This arm joins the hub of a cage-turning wheel to its drum; there are four to a wheel, at right angles. The drum's inside radius is 1,120 mm. At the hub, two 600 mm discs lie 80 mm apart and grip the arm between them. Tooling rings for different cage sizes are held on the front by one M12 bolt per arm, at any radius from 360 to 1,060 mm in steps of 100. Each bolt runs in a distance sleeve with a 21.8 mm spigot that may reach into the arm. At 360 mm radius the tooling pushes with 3 kN along the wheel's axis, 4.5 kN at peak, and pulls up to 7.5 kN along the arm. Steel bars slide past at 350 mm radius and come within 25.7 mm of the arm's centreline. 320 are needed yearly.

The passing bars limit the width to just over 51 mm and the hub discs set the depth at 80 mm, so I choose box section 50 × 80 × 5 mm. That leaves the bars 0.7 mm if the section is true to size, but only 0.4 mm if it comes 0.5 mm over width, as the mill may supply it. Bulged sides and errors in welding come off that too, so at 350 mm radius neither side of the welded arm may stand more than 25.6 mm from the true centreline.

If the hub gave no help, the peak push at 360 mm would put 4.5 × 0.70 = 3.15 kN m on the section at the outermost holes. Their net section modulus is about 16 cm³, which makes some 195 MPa. S235 would have little in hand, so it is S355.

Each bolt position has a 22 mm hole in the front wall and a 13.5 mm hole in the back one. The sleeve's spigot goes through the front and seats on the back wall, so tightening can't crush the tube. The arm starts 70 mm from the axis and is sawn to 1,049.7 mm. The missing 0.3 mm lets its square end fit inside the drum's curve.

The part in FreeCAD (millimetres):

```python
"""Spoke. x runs outward from its inner end, which lies 70 mm from the wheel's axis; +z is the wheel's front."""

import FreeCAD as App
import Part
from FreeCAD import Vector

Z = Vector(0, 0, 1)
CLEAR = {3: 3.4, 4: 4.5, 5: 5.5, 6: 6.6, 8: 9, 10: 11, 12: 13.5, 16: 17.5, 20: 22}  # clearance holes, ISO 273
DRUM_R = 1120
SPOKE_W = 50
SPOKE_D = 80
SPOKE_WALL = 5
SPOKE_ROOT = 70
SPOKE_L = DRUM_R - 0.3 - SPOKE_ROOT
SPOKE_HOLES = [360 + 100 * k for k in range(8)]  # for the templates of 700 to 2000 cages
STANDOFF_HOLE = 22


def bores(part, d, depth, into, points):
    """The part with holes drilled into it, from these points."""
    return part.cut([Part.makeCylinder(d / 2, depth, p, into) for p in points])


def rounded_bar(w, h, r, length):
    """Solid bar along x from 0, its long edges rounded."""
    bar = Part.makeBox(length, w, h, Vector(0, -w / 2, -h / 2))
    long_edges = [e for e in bar.Edges if e.BoundBox.XLength > length / 2]
    return bar.makeFillet(r, long_edges)


def box_bar(w, h, wall, length):
    """Hollow section along x from 0."""
    outer = rounded_bar(w, h, 1.5 * wall, length)
    inner = rounded_bar(w - 2 * wall, h - 2 * wall, 0.5 * wall, length)
    return outer.cut(inner)


part = box_bar(SPOKE_W, SPOKE_D, SPOKE_WALL, SPOKE_L)
part = bores(part, CLEAR[12], SPOKE_WALL, Z, [Vector(r - SPOKE_ROOT, 0, -SPOKE_D / 2) for r in SPOKE_HOLES])
part = bores(part, STANDOFF_HOLE, SPOKE_WALL, -Z, [Vector(r - SPOKE_ROOT, 0, SPOKE_D / 2) for r in SPOKE_HOLES])

result = part
Part.show(result)
```
